Design the wheel that passes about 2.5 N·m at stall to the last pinion of a steering servo's gear train. It is driven at 44:12 by a pinion of 12 teeth, module 0.5, 20°, shifted +0.4, at 14.0 mm centres. It sits fast on the end of its own pinion, which has 11 teeth of module 0.7 (shift +0.4), turned down to 8.4 mm across for the first 2.1 mm and 9.66 mm across beyond. Counting from that end face, the output wheel turns 3.6 mm away, and its 9 mm hub, with a 0.6 mm fillet at the foot, stands 16.1 mm from the axis. The gears are greased, and 3,000 are needed a year.

At 11 mm pitch radius the teeth carry 2.5 / 0.011, about 225 N. I make the wheel of 16MnCr5, turned, broached and hobbed, then case-hardened.

With a shift of -0.4 the 44 teeth keep the 14.0 mm centres, and the tip radius is 11.3 mm. That clears the output's hub by 0.3 mm, and the fillet at its foot by nearly 0.2 mm. The teeth are 3.3 mm wide, which leaves 0.3 mm to the output wheel.

The pinion's seat is only 2.1 mm long, so the wheel is dished to that thickness, 18 mm across. The pinion enters through the dish, and its full-size teeth stop against the web.

The hole copies the pinion's teeth to a depth of 0.35 mm. It is 0.02 mm tight on their tips, which centres the wheel, and 0.02 mm free at each flank so that the teeth can enter. The flanks carry the torque at roughly 100 MPa. A lead-in helps the press start straight.

The model, in FreeCAD:

```python
"""Third wheel. The pinion enters through the dish."""

from math import acos, cos, hypot, pi, radians, sin, tan
import FreeCAD as App
import Part
from FreeCAD import Vector


class Teeth:
    def __init__(self, module, count, shift, thinning):
        self.module = module
        self.count = count
        self.shift = shift
        self.thinning = thinning


EDGE_BREAK = 0.15
PRESS = 0.02
PRESSURE_ANGLE, SHIFT = 20, 0.4
WHEEL_3 = Teeth(0.5, 44, -SHIFT, 0.02)
PINION_3 = Teeth(0.7, 11, SHIFT, 0.015)
WHEEL_3_T = 3.3
SPIGOT_3_D = 8.4
SPIGOT_3_L = 2.1
DISH_3_D = 18
HUB_TOOTH, HUB_LEAD, HUB_PLAY = 0.35, 0.45, 0.02  # the spline by which each wheel sits on its pinion: depth, lead-in, play at each flank


def polar(r, angle):
    return Vector(r * cos(angle), r * sin(angle), 0)


def tip_d(teeth):
    return teeth.module * (teeth.count + 2 + 2 * teeth.shift)


def root_d(teeth):
    return teeth.module * (teeth.count - 2.5 + 2 * teeth.shift)


def half_tooth(teeth, r):
    """Half the angle that a tooth spans at radius r."""
    m, z, x, alpha = teeth.module, teeth.count, teeth.shift, radians(PRESSURE_ANGLE)
    roll = acos(min(m * z / 2 * cos(alpha) / r, 1))
    return (m * (pi / 2 + 2 * x * tan(alpha)) - teeth.thinning) / (m * z) + tan(alpha) - alpha - (tan(roll) - roll)


def spline(points):
    curve = Part.BSplineCurve()
    curve.interpolate(points)
    return curve.toShape()


def arc(start, middle, end):
    return Part.Arc(start, middle, end).toShape()


def gear_sketch(teeth):
    """Involute teeth with round roots; one tooth points along +x."""
    m, z, alpha = teeth.module, teeth.count, radians(PRESSURE_ANGLE)
    tip, root, pitch = tip_d(teeth) / 2, root_d(teeth) / 2, m * z / 2
    foot = hypot(pitch * cos(alpha), max(pitch * sin(alpha) - m * (1 - teeth.shift) / sin(alpha), 0))
    radii = [foot + (tip - foot) * (k / 5) ** 1.5 for k in range(6)]
    edges = []
    for k in range(z):
        mid, following = 2 * pi * k / z, 2 * pi * (k + 1) / z
        rise = [polar(r, mid - half_tooth(teeth, r)) for r in radii]
        fall = [polar(r, mid + half_tooth(teeth, r)) for r in radii[::-1]]
        edges.append(spline(rise))
        edges.append(arc(rise[-1], polar(tip, mid), fall[0]))
        edges.append(spline(fall))
        edges.append(arc(fall[-1], polar(root, (mid + following) / 2), polar(foot, following - half_tooth(teeth, foot))))
    return Part.Face(Part.Wire(edges))


def hub_bore(spigot_d):
    return round(spigot_d - 2 * HUB_TOOTH, 1)


def hub_spline(pinion, spigot_d):
    """A wheel's broached hole, tight on the tips of its pinion's shortened teeth and free at their flanks."""
    inner, outer = hub_bore(spigot_d) / 2, (spigot_d - PRESS) / 2
    radii = (inner, (inner + outer) / 2, outer)
    spans = [half_tooth(pinion, r) + HUB_PLAY / r for r in radii]
    edges = []
    for k in range(pinion.count):
        mid, following = 2 * pi * k / pinion.count, 2 * pi * (k + 1) / pinion.count
        rise = [polar(r, mid - span) for r, span in zip(radii, spans)]
        fall = [polar(r, mid + span) for r, span in zip(radii, spans)][::-1]
        edges.append(arc(*rise))
        edges.append(arc(rise[-1], polar(outer, mid), fall[0]))
        edges.append(arc(*fall))
        edges.append(arc(fall[-1], polar(inner, (mid + following) / 2), polar(inner, following - spans[0])))
    return Part.Face(Part.Wire(edges))


def hub_hole(pinion, spigot_d, length):
    """The splined hole from z = 0 to length, with a lead-in over its whole depth at the top, to be subtracted."""
    hole = hub_spline(pinion, spigot_d).extrude(Vector(0, 0, length))
    depth = HUB_LEAD + EDGE_BREAK
    lead = Part.makeCone(hub_bore(spigot_d) / 2 - EDGE_BREAK, hub_bore(spigot_d) / 2 + HUB_LEAD, depth, Vector(0, 0, length - depth))
    return hole.fuse(lead).removeSplitter()


gear = gear_sketch(WHEEL_3).extrude(Vector(0, 0, WHEEL_3_T))
gear = gear.cut(Part.makeCylinder(DISH_3_D / 2, WHEEL_3_T, Vector(0, 0, SPIGOT_3_L)))
gear = gear.cut(hub_hole(PINION_3, SPIGOT_3_D, SPIGOT_3_L))

result = gear
Part.show(result)
```
